- Job: carries three planet gears and is also the reducer's output shaft.
- Datum: the face toward the planets; distances run toward the output.
- Three planet pins with 6 mm press shanks, at 16.2 mm radius, 120 degrees apart; 233 N sideways on each.
- The planet end is fitted through a ring gear, 55.9 mm inside its teeth. At 7 the housing has a shoulder with a 46 mm bore, 2 mm deep.
- Two tapered roller bearings, 20 mm bore, back to back, cone backs at 8 and 39.75; load centres at 12.7 and 35.1. They are preloaded through a 1 mm shim and a 20 x 1.2 circlip.
- Seal lip on 20 mm, at 42.5 to 49.5.
- Customer's end: 19 h6 x 30, tip at 80.5, key 6 x 6 x 22 in a seat 3.5 deep with its middle at 65.5, M5 thread in the tip.
- Loads: 930 N across at mid-key, 465 N along, 11.3 N m peak, reversing; 333 rpm.
- 20,000 a year.

A 45 mm disc on a 20 mm shaft is wasteful from bar: about 128 cm³ of steel for a part of 32 cm³. So the blank is upset-forged in 42CrMo4, then turned, milled and ground. Being one piece, it has no joint that could slip under reversal.

The belt bends the shaft most at the front bearing: 930 x 30.4 / 785 = 36 MPa. The circlip groove, 19 mm across, sees 34 MPa before its notch effect. Both leave ample margin in this steel.

The disc is 7 mm thick, which gives the pressed pins their length, and leaves 3.3 mm of rim outside the holes. At 45 mm across it passes through the ring gear and runs just inside the edge of the housing's 46 mm shoulder. A low 25.5 mm shoulder backs the first cone.

One ground diameter serves both bearings and the seal. The step to 19 mm lies just beyond the seal, so the front parts slide freely as far as that step. The keyway is 0.03 mm under 6 mm, which holds the key tight.

The model, in CadQuery:

```python
"""Carrier shaft."""

import math
import cadquery as cq

SEAT = 0.01
PRESS = 0.03
LEAD = 0.5  # lead-in chamfers
BREAK = 0.3  # lead-in chamfers of small pieces
PITCH = {2: 0.4, 2.5: 0.45, 3: 0.5, 4: 0.7, 5: 0.8, 6: 1.0}
DRILL_POINT = 140
OUTPUT_BEARING = (20, 42, 15)
OUTPUT_BORE_CLIP = (42, 44.5, 1.75)
OUTPUT_SHAFT_CLIP = (20, 19, 1.2)
CLIP_PLAY = 0.1
MODULE = 0.6
SUN_TEETH = 12
PLANET_TEETH = 42
ORBIT = MODULE * (SUN_TEETH + PLANET_TEETH) / 2
PLANETS = (90, 210, 330)
PIN_HOLE_D = 6  # the pin steps down to it, and the step sets the planet's end play
SEAM = 59
OUTPUT_FACE = 89.5
HOUSING_L = OUTPUT_FACE - SEAM
OUTPUT_BEARING_AT, SHIM = 8, (20, 28, 1)
CUP_SEAT = OUTPUT_BEARING_AT + OUTPUT_BEARING[2]
OUTPUT_BEARINGS_END = CUP_SEAT + OUTPUT_BORE_CLIP[2] + OUTPUT_BEARING[2]
CARRIER_D, CARRIER_T, CARRIER_SHOULDER_D = 45, 7, 25.5
OUTPUT_D, OUTPUT_L, OUTPUT_TIP, TIP_THREAD = 19, 30, HOUSING_L + 50, 13
KEY, KEY_DEPTH, KEY_AT = (6, 6, 22), 3.5, OUTPUT_TIP - OUTPUT_L / 2
KEYWAY_W = KEY[0] - PRESS  # P9


def polar(radius, angle):
    return radius * math.cos(math.radians(angle)), radius * math.sin(math.radians(angle))


def drill_depth(size, thread):
    return thread + 3 * PITCH[size]


def tapped_hole(size, thread):
    """A blind tapped hole from z = 0 down, with its pilot and drill point."""
    core, depth = size - PITCH[size], drill_depth(size, thread)
    point = core / 2 / math.tan(math.radians(DRILL_POINT / 2))
    return (
        cq.Workplane("XZ")
        .polyline([(0, 0), (size / 2, 0), (size / 2, -thread), (core / 2, -thread), (core / 2, -depth), (0, -depth - point)])
        .close()
        .revolve(360, (0, 0), (0, 1))
    )


PINS = [polar(ORBIT, a) for a in PLANETS]
CARRIER_GROOVE = (OUTPUT_SHAFT_CLIP[1], OUTPUT_BEARINGS_END + SHIM[2] - CLIP_PLAY, OUTPUT_SHAFT_CLIP[2] + CLIP_PLAY)
KEY_PLANE = cq.Plane(origin=(0, OUTPUT_D / 2 - KEY_DEPTH, KEY_AT), xDir=(0, 0, 1), normal=(0, 1, 0))

d, start, width = CARRIER_GROOVE
groove = cq.Workplane("XY", origin=(0, 0, start)).circle(CARRIER_D / 2).circle(d / 2).extrude(width)
keyway = cq.Workplane(KEY_PLANE).slot2D(KEY[2], KEYWAY_W).extrude(KEY[1])  # DIN 6885 A

carrier = (
    cq.Workplane("XY")
    .circle(CARRIER_D / 2)
    .extrude(CARRIER_T)
    .edges("%CIRCLE")
    .chamfer(LEAD)
    # bearing shoulder
    .faces(">Z")
    .workplane()
    .circle(CARRIER_SHOULDER_D / 2)
    .extrude(OUTPUT_BEARING_AT - CARRIER_T)
    # bearing seat
    .faces(">Z")
    .workplane()
    .circle((OUTPUT_BEARING[0] + SEAT) / 2)
    .extrude(OUTPUT_TIP - OUTPUT_L - OUTPUT_BEARING_AT)
    .faces(">Z")
    .edges()
    .chamfer(BREAK)
    # output end
    .faces(">Z")
    .workplane()
    .circle((OUTPUT_D - SEAT) / 2)
    .extrude(OUTPUT_L)
    .faces(">Z")
    .edges()
    .chamfer(LEAD)
    .cut(groove)
    # pin holes, countersunk from below, where y points the other way
    .faces("<Z")
    .workplane()
    .pushPoints([(x, -y) for x, y in PINS])
    .cskHole(PIN_HOLE_D, PIN_HOLE_D + 2 * BREAK, 90)
    .cut(keyway)
    .cut(tapped_hole(5, TIP_THREAD).translate((0, 0, OUTPUT_TIP)))
)

result = carrier
```
